- Carries air from a trumpet's leadpipe tube into its fourth valve, the first that the air meets, and stops the sliding leadpipe at its innermost position.
- Datum: the valve's axis. The tube runs parallel to the x axis, 19 mm to the side.
- Valve end: a socket of 11.6 mm bore heads out at 45 degrees toward the tube's line. Its mouth is 16.5 mm from the datum; the casing wall is at 11 mm.
- Tube end: bore 11.6 mm, mouth at x = 26.5 mm. The leadpipe, 11.55 mm outside, must stop at x = 38.5 mm.
- Air bore 10.4 mm, without steps.
- Up to 50 N along the leadpipe; wet breath inside, sweat outside.
- 200 a year.

Both ends are plain sockets, so a single piece of drawn tube will do: brass C260, 11.5 mm outside with a 10.4 mm bore, soldered in with 0.1 mm of gap on the diameter.

I want the gentlest bend that fits. The two axes meet 7.5 mm short of the leadpipe tube's mouth, and a 45 degree bend uses R x tan 22.5° of that, so R can be 18.1 mm at most. R18 it is, over one and a half diameters, which a mandrel bender handles.

The straight at the valve is 8.1 mm. It starts 11.3 mm from the datum, just clear of the casing, and sits 5.2 mm deep in the socket. The other straight is 12 mm and lies wholly inside the tube. Its square end at x = 38.5 mm is the leadpipe's stop.

A push of 50 N, 19 mm off the valve's axis, bends the tube to 950 / 49 = 19 MPa.

The model, in FreeCAD:

```python
"""Inlet elbow. The origin is the centre of its valve end, 11.3 mm from the valve's axis, and x runs out along the valve's socket, 45 degrees from the brief's x axis."""

import math
import FreeCAD as App
import Part
from FreeCAD import Vector

BORE = 10.4
TUBE = 11.5
WAY = 8.5
X4, Y4 = -61.5, -2 * WAY
LEAD_Y = -36
INLET_R = 18
INLET_START = 11.3
PIPE_FROM = -15
PIPE_OUT = 8
INLET_TANGENT = INLET_R * math.tan(math.pi / 8)
INLET = [
    (Y4 - LEAD_Y) * math.sqrt(2) - INLET_TANGENT - INLET_START,
    PIPE_FROM - PIPE_OUT - (X4 + Y4 - LEAD_Y) - INLET_TANGENT,
]

angle = math.radians(45)


def bent_rod(diameter):
    circle = Part.makeCircle(diameter / 2, Vector(0, 0, 0), Vector(1, 0, 0))
    disc = Part.Face(Part.Wire(circle))
    centre = Vector(INLET[0], INLET_R, 0)
    axis = Vector(0, 0, 1)

    first = disc.extrude(Vector(INLET[0], 0, 0))
    disc = disc.translated(Vector(INLET[0], 0, 0))
    bend = disc.revolve(centre, axis, 45)
    disc = disc.rotated(centre, axis, 45)
    last = disc.extrude(Vector(math.cos(angle), math.sin(angle), 0) * INLET[1])
    return first.multiFuse([bend, last])


result = bent_rod(TUBE).cut(bent_rod(BORE))
Part.show(result)
```
